A servo needs 20,000 of these pinions a year, one in each. It turns on a fixed 2 mm pin at up to 4,700 rpm and drives a steel wheel of 52 teeth, module 0.3 and profile shift -0.4, at 9.6 mm centres and 4.33 to 1, with 0.04 N·m at stall. From its lower face, the acetal wheel that drives it, pressed on, lies at 0.1 to 1.4 mm and the driven wheel at 1.6 to 2.8 mm. Another gear on the pin begins at 3.05 mm, as does the rim of a 17.1 mm wheel whose axis is 10.8 mm away; the pinion can float up by 0.1 mm. The maker can't grind bores under 3 mm.

The ratio asks for 12 teeth, and a shift of +0.4 avoids undercut and matches the wheel's -0.4. That gives 4.44 mm over the tips and a 3.09 mm root, so 0.53 mm of steel stays round the bore. I use 16MnCr5, hobbed and case-hardened.

The bore is reamed to 2.03 mm before hardening, as it can't be ground afterwards; the 0.03 mm covers the distortion.

The teeth run the full 3 mm, so the hob passes straight through. Over the lowest 1.4 mm they are turned down to 3.8 mm and become a toothed spigot for the acetal wheel.

The large wheel's rim is only 10.8 - 8.55 - 2.22 = 0.03 mm from the tooth tips, and floating up would bring them level with it. A 0.3 mm chamfer on the upper tooth ends keeps them clear.

The part in build123d (millimetres):

```python
"""First pinion."""

import functools
import math
from collections import namedtuple
from build123d import *

Teeth = namedtuple("Teeth", "module count shift thinning topping", defaults=[0])
shift, pressure_angle = 0.4, 20
metal_thinning = 0.02
first_pinion_teeth = Teeth(0.3, 12, shift, metal_thinning)


def tip_d(teeth):
    return round(teeth.module * (teeth.count + 2 + 2 * teeth.shift) - 2 * teeth.topping, 2)


def root_d(teeth):
    return round(teeth.module * (teeth.count - 2.5 + 2 * teeth.shift), 2)


run_d = 2.03
hub_proud = 0.1
edge_break = 0.1
first_wheel_t, first_pinion_l, first_spigot_d = 1.3, 3, 3.8
first_chamfer = 0.3  # keeps the first pinion's tooth ends clear of the output wheel when the gear floats up


def polar(r, angle):
    return r * math.cos(angle), r * math.sin(angle)


def flank(teeth, outer_d=None, steps=4):
    """Radius and half the tooth's angle, up one involute flank."""
    module, count, x, thinning, _ = teeth
    alpha = math.radians(pressure_angle)
    base = module * count / 2 * math.cos(alpha)
    half = (math.pi / 2 + 2 * x * math.tan(alpha) - thinning / module) / count + math.tan(alpha) - alpha
    rolls = [math.sqrt(max((d / 2 / base) ** 2 - 1, 0)) for d in (root_d(teeth), outer_d or tip_d(teeth))]
    rolls = [rolls[0] + (rolls[1] - rolls[0]) * k / steps for k in range(steps + 1)]
    return [(base * math.hypot(1, t), half - t + math.atan(t)) for t in rolls]


@functools.cache
def gear_outline(teeth):
    """A spur gear with a tooth on +x."""
    side, root, pitch = flank(teeth), root_d(teeth) / 2, 2 * math.pi / teeth.count
    (foot, foot_half), (tip, tip_half) = side[0], side[-1]
    edges = []
    for at in (k * pitch for k in range(teeth.count)):
        for way in (-1, 1):
            edges.append(Edge.make_spline([Vector(polar(r, at + way * half)) for r, half in side]))
            if foot > root + 1e-3:
                edges.append(Edge.make_line(polar(root, at + way * foot_half), polar(foot, at + way * foot_half)))
        edges.append(Edge.make_three_point_arc(*(polar(tip, at + way * tip_half) for way in (-1, 0, 1))))
        edges.append(Edge.make_three_point_arc(*(polar(root, at + a) for a in (foot_half, pitch / 2, pitch - foot_half))))
    face = Face(Wire.combine(edges)[0])
    return face if face.normal_at().Z > 0 else -face


def section(*corners):
    """Half of a round piece, as radius and height."""
    return Plane.XZ * Face(Wire.make_polygon([(r, z, 0) for r, z in corners]))


def bored(d, length, mouth=edge_break):
    """A through bore with both mouths broken."""
    r = d / 2
    return section((0, 0), (r + mouth, 0), (r, mouth), (r, length - mouth), (r + mouth, length), (0, length))


def stepped_pinion(teeth, length, spigot_d, spigot_l, spigot_up=False):
    """A pinion whose teeth are turned down at one end to enter its wheel."""
    r, tip = spigot_d / 2, tip_d(teeth)
    waste = [(r - edge_break, 0), (tip, 0), (tip, spigot_l), (r, spigot_l), (r, edge_break)]
    with BuildPart() as pinion:
        extrude(gear_outline(teeth), length)
        revolve(section(*((x, length - z if spigot_up else z) for x, z in waste)), Axis.Z, mode=Mode.SUBTRACT)
        revolve(bored(run_d, length), Axis.Z, mode=Mode.SUBTRACT)
    return pinion.part


blank, r, top = stepped_pinion(first_pinion_teeth, first_pinion_l, first_spigot_d, first_wheel_t + hub_proud), tip_d(first_pinion_teeth) / 2, first_pinion_l
with BuildPart() as pinion:
    add(blank)
    revolve(section((r - first_chamfer, top), (r + 1, top), (r + 1, top - first_chamfer - 1)), Axis.Z, mode=Mode.SUBTRACT)

result = pinion.part
```
